- Lowest cross rail of a welded frame, used at front and rear; one piece should serve both.
- Welded between two posts 1,310 mm apart. Its top is 40 mm above the posts' lower ends.
- Datum: middle of the length, outer face.
- A sheet panel is screwed to its top with M5, 13 mm in: at the rear at −550, −100, 100 and 550 mm, at the front only at −550 and −100 mm, as the door hangs over the other two.
- A door of about 8 kg turns on a 6 mm pin at 643 mm, 7 mm in. The pin goes 12 mm down into the rail; the upper pivot is 708 mm higher.
- The door's stop takes two M4 screws at 148 and 172 mm, 31 mm in.
- 120 a year, coated with the frame.

All fixings sit on the top face, up to 31 mm in from the outside, so I lay a rectangular tube flat: 80 wide, 40 high, 3 mm wall, S235, sawn to 1,310 mm.

A 3 mm wall holds few turns of thread, so the screws get rivet nuts, set after coating. The holes are 7 mm for M5 and 6 mm for M4, each with a small countersink that lets the nut's head lie flush under panel or stop.

The pivot is a plain 6.1 mm hole through the top wall only, which leaves the hollow below free for the pin's end. A coat of some 0.07 mm would narrow it to 5.96 mm and keep the 6 mm pin out, so this hole and those for the rivet nuts are plugged while the frame is coated. The hanging door pushes it sideways with about 78 x 307 / 708 = 34 N, or 2 MPa on the wall.

Every rail gets the full set of holes in one drilling jig. At the rear the door's holes stay empty, at the front two of the panel's, and there is only one piece to stock.

CAD program (CadQuery, mm):

```python
"""Bottom rail. The origin is the middle of its length and section: the outer face is y = -40, the top z = 20, and x runs to the right as seen from outside."""

import cadquery as cq

WIDTH = 1470
POST, RAIL_WIDE, RAIL_NARROW = 80, 80, 40
TUBE_WALL, TUBE_R = 3, 4
OPEN_X = WIDTH / 2 - POST
FACE_Y = 740
RIVET_NUTS = {4: (6, 5), 5: (7, 6)}
FLANGE_HOLE = 13
CROSS_SCREW_XS = (-550, -100, 100, 550)
DOOR_DEEP = 20
DOOR_PIVOT = (643, -733)
DOOR_PIN_D = 6
DOOR_STOP_X = 160
STOP_W = 22
STOP_PITCH = 24


def row(count, pitch, middle=0):
    return [middle + (k - (count - 1) / 2) * pitch for k in range(count)]


def nutted(body, thread, points, wall=TUBE_WALL):
    """Holes for rivet nuts, whose small countersunk heads lie flush."""
    hole = RIVET_NUTS[thread][0]
    return body.pushPoints(points).cskHole(hole, hole + 1, 90, depth=wall)


def tube(plane, w, h, length, wall=TUBE_WALL, r=TUBE_R):
    """A length of hollow section, centred on the plane."""
    core = (w - 2 * r, h - 2 * r)
    outside = cq.Workplane(plane).rect(*core).offset2D(r).extrude(length / 2, both=True)
    inside = cq.Workplane(plane).rect(*core).offset2D(r - wall).extrude(length / 2, both=True)
    return outside.cut(inside)


CROSS_HOLE_Y = FLANGE_HOLE - RAIL_WIDE / 2
CROSS_Y = FACE_Y - RAIL_WIDE / 2
DOOR_STOP_Y = DOOR_DEEP + STOP_W / 2 - FACE_Y
DOOR_PIVOT_HOLE = DOOR_PIN_D + 0.1
RAIL_TOP = RAIL_NARROW / 2

rail = tube("YZ", RAIL_WIDE, RAIL_NARROW, 2 * OPEN_X)
rail = rail.faces(">Z").workplane(origin=(0, 0, RAIL_TOP))
rail = nutted(rail, 5, [(x, CROSS_HOLE_Y) for x in CROSS_SCREW_XS])
rail = nutted(rail, 4, [(x, DOOR_STOP_Y + CROSS_Y) for x in row(2, STOP_PITCH, DOOR_STOP_X)])
rail = rail.pushPoints([(DOOR_PIVOT[0], DOOR_PIVOT[1] + CROSS_Y)]).hole(DOOR_PIVOT_HOLE, TUBE_WALL)

result = rail
```
